The front frame of a soil testing rig is a box of two upright cross plates under a flat deck. The rear plate hangs on a pivot pin, so whatever loads the front plate has to be brought back to it. Two of these parts do that, one each side of the centre.

Interfaces, with y measured rearward from the front plate's inner face and z above ground:
- rear plate's inner face at y = 161, its lower edge at z = 392
- front plate's lower edge at z = 490
- deck's underside at z = 512
- a foot flange under the deck takes up 82 mm each side of the centre line; the pivot's 110 mm flange is centred on the rear plate's other side.

Load: 10 kN of thrust, half of it arriving at the front plate, so 2.5 kN upward at the front end of each part. Mud, rain and hosing. Eight a year.

Each part is a short bracket: 2.5 kN at its front end grows to 2.5 x 161 = 400 N m at the rear plate. The shape follows that moment.

I cut it from 10 mm S355. It is 20 high at the front plate, from z = 492 to 512, and 112 high at the rear one, from z = 400. Both ends stay inside the cross plates' lower edges, so nothing hangs below them. At the rear, 400 N m on a section of 10 x 112 is 19 MPa. The worst place is some 28 mm from the front, where the rib is 40 high: about 27 MPa. Thinner plate would carry it too, but 10 mm matches the deck and warps less in welding.

At 95 mm from the centre the rib's inner face clears the foot's flange by 8. It is small enough to tumble, which takes off the sharp edges, and is painted once the frame is welded.

The model, in CadQuery:

```python
"""Cross rib, drawn flat: x runs rearward, with the front plate's inner face at x = -266; y is the height above ground, and z runs through the thickness."""

import cadquery as cq

ROD_Y = -185
MAST_W = 160
MAST_FRONT = ROD_Y - MAST_W / 2
MAST_BACK = ROD_Y + MAST_W / 2
DECK_Z = 522
CROSS_T = 10
MAST_SHIM = 1
FRAME_FRONT = MAST_FRONT - MAST_SHIM

top = DECK_Z - CROSS_T
result = (
    cq.Workplane("XY")
    .polyline([(FRAME_FRONT, top), (MAST_BACK, top), (MAST_BACK, 400), (MAST_BACK - 30, 400), (FRAME_FRONT, 492)])
    .close()
    .extrude(CROSS_T / 2, both=True)
)
```
